A lamp fixture stands on a robot's column, fastened through the floor of a sheet-metal box. The floor is 2 mm aluminium and would dent under bare screw heads. This part lies inside the box and spreads their force.

- Datum: the column's axis, z = 0 on the floor's upper face.
- Below the floor is a solid round seat, 170 mm in diameter.
- Four M6 button-head screws on a 120 mm circle, at 0°, 90°, 180° and 270°. Heads are 3.3 mm high.
- A centring spigot of 59.4 mm diameter comes up 1 mm through the floor.
- A 4.2 mm standoff stands at (−34, 15), another at (−94, 15).
- An inverter's case hangs over part of the area, 8 mm above the floor.
- Worst moment on the joint: 62 N m, from a push high on the lamps.
- 20 per year, indoors.

With the moment in line with two screws, one of them pulls with 62 / (2 × 0.06) = 517 N. A ring passes that on to the floor over a wide face, backed by the seat below.

I match its outside to the seat, 170 mm, so the sheet is clamped between equal circles. The outer standoff is 95 mm from the axis and stays clear.

The bore is 90 mm. It clears the spigot, and also the inner standoff, whose far side is 39 mm from the axis.

Height is the limit: 3 mm of ring and 3.3 mm of screw head leave 1.7 mm under the inverter. In so thin a ring, stainless steel is about three times as stiff as aluminium, and it needs no coating. It is laser-cut with four 6.6 mm holes, then tumbled to take off the burr.

The part in CadQuery (millimetres):

```python
"""Clamp ring. Spreads the four fixture screws' pull over the box's 2 mm floor"""

import cadquery as cq

CLEAR = {3: 3.4, 4: 4.5, 5: 5.5, 6: 6.6, 8: 9}  # clearance holes, ISO 273 medium
FIXTURE_PCD = 120
ADAPTER_BOSS_D = 170
CLAMP_RING_BORE, CLAMP_RING_T = 90, 3

result = (
    cq.Workplane("XY")
    .circle(ADAPTER_BOSS_D / 2)
    .circle(CLAMP_RING_BORE / 2)
    .extrude(CLAMP_RING_T)
    .faces(">Z")
    .workplane(origin=(0, 0, CLAMP_RING_T))
    .polarArray(FIXTURE_PCD / 2, 0, 360, 4)
    .hole(CLEAR[6])
)
```
